Needed: 192 a year, 16 for each armoured vehicle. The part joins folding armour panels and their hydraulic cylinders.

The joint, measured along its axis:
- two steel lugs, each 15 mm thick with a reamed 25 mm bore, stand 26 mm apart;
- an eye 25 mm wide, bored 25 mm, swings between them by up to 86°, in some places on bronze;
- a keeper block, 8 mm high, is welded to one lug's outer face with its straight edge 13.9 mm from the axis. It must stop the part from turning.

Worst load is 50 kN across the axis, from a cylinder at its relief pressure. The lugs must not be squeezed together. The part has to come out for repair, and it works outdoors in grit and rain.

The shank must be hard against grit, yet tough inside. 42CrMo4 is turned, induction hardened on the shank, ground to 24.90 mm and zinc plated 0.01 mm thick, which brings it to 24.92 mm. That leaves 0.08 mm of play in the bores. Plating drives hydrogen into the hard skin, which could then crack under load, so within four hours the pins go into an oven at about 190 °C, for at least eight hours.

- Strength: in double shear, 50 kN over 2 × 488 mm² is 51 MPa. Bending between lugs and eye gives about 235 MPa, which this steel carries easily.
- No squeeze: the lugs and gap add up to 56 mm, and the shank is 56.4 mm long to its shoulder. An M20 lock nut tightens on that shoulder and leaves 0.4 mm of float.
- No turning: the head is 33 mm across and 8 mm high, with two flats 27 mm apart. One lies 0.4 mm from the keeper, and either will do.
- Making: a 2 mm relief under the head and a 5 mm one before the thread give wheel and threading tool room to run out. A centre in the threaded end supports the pin for grinding.

The model, in build123d:

```python
"""Hinge pin."""

from math import pi, tan
from build123d import *

PIN_D, PIN_PLAY, PIN_FLOAT, PIN_THREAD, CENTRE_HOLE = 25, 0.08, 0.4, 20, 3.5
LUG_T = 15
CLEVIS = 26
PIN_GRIP = CLEVIS + 2 * LUG_T + PIN_FLOAT
PIN_HEAD = 8
PIN_FLATS = 27
CUT = Mode.SUBTRACT


def block(xs, ys, zs, radius=0, about=Axis.Z, mode=Mode.ADD):
    """A box between the given faces, rounded along one axis."""
    solid = Solid.make_box(xs[1] - xs[0], ys[1] - ys[0], zs[1] - zs[0], Plane((xs[0], ys[0], zs[0])))
    add(solid.fillet(radius, solid.edges().filter_by(about)) if radius else solid, mode=mode)


def outline(points):
    face = Face(Wire.make_polygon([Vector(p) for p in points]))
    return face if face.normal_at().Z > 0 else -face


def section(profile):
    """The (radius, z) profile of a round piece, ready to revolve about Z."""
    return Plane.XZ * outline(profile)


def pin_profile(diameter, grip, thread):
    """Head on z = 0, the shank toward -z; the nut bears on the shoulder, past a thread relief."""
    r, head, t, end = (diameter - PIN_PLAY) / 2, diameter / 2 + 4, thread / 2, -grip - 1.4 * thread
    return [(0, end + CENTRE_HOLE), (CENTRE_HOLE * tan(pi / 6), end), (t - 2, end), (t, end + 2), (t, -grip - 5), (t - 2, -grip - 5), (t - 2, -grip), (r - 0.5, -grip), (r, -grip + 1),
            (r, -2), (r - 0.5, -2), (r - 0.5, 0), (head, 0), (head, PIN_HEAD - 1), (head - 1, PIN_HEAD), (0, PIN_HEAD)]


HINGE_PIN = pin_profile(PIN_D, PIN_GRIP, PIN_THREAD)
profile = HINGE_PIN
flats = PIN_FLATS

with BuildPart() as part:
    revolve(section(profile), Axis.Z)
    for side in (1, -1):
        block((-flats, flats), sorted((side * flats / 2, side * flats)), (0, PIN_HEAD), mode=CUT)

result = part.part
```
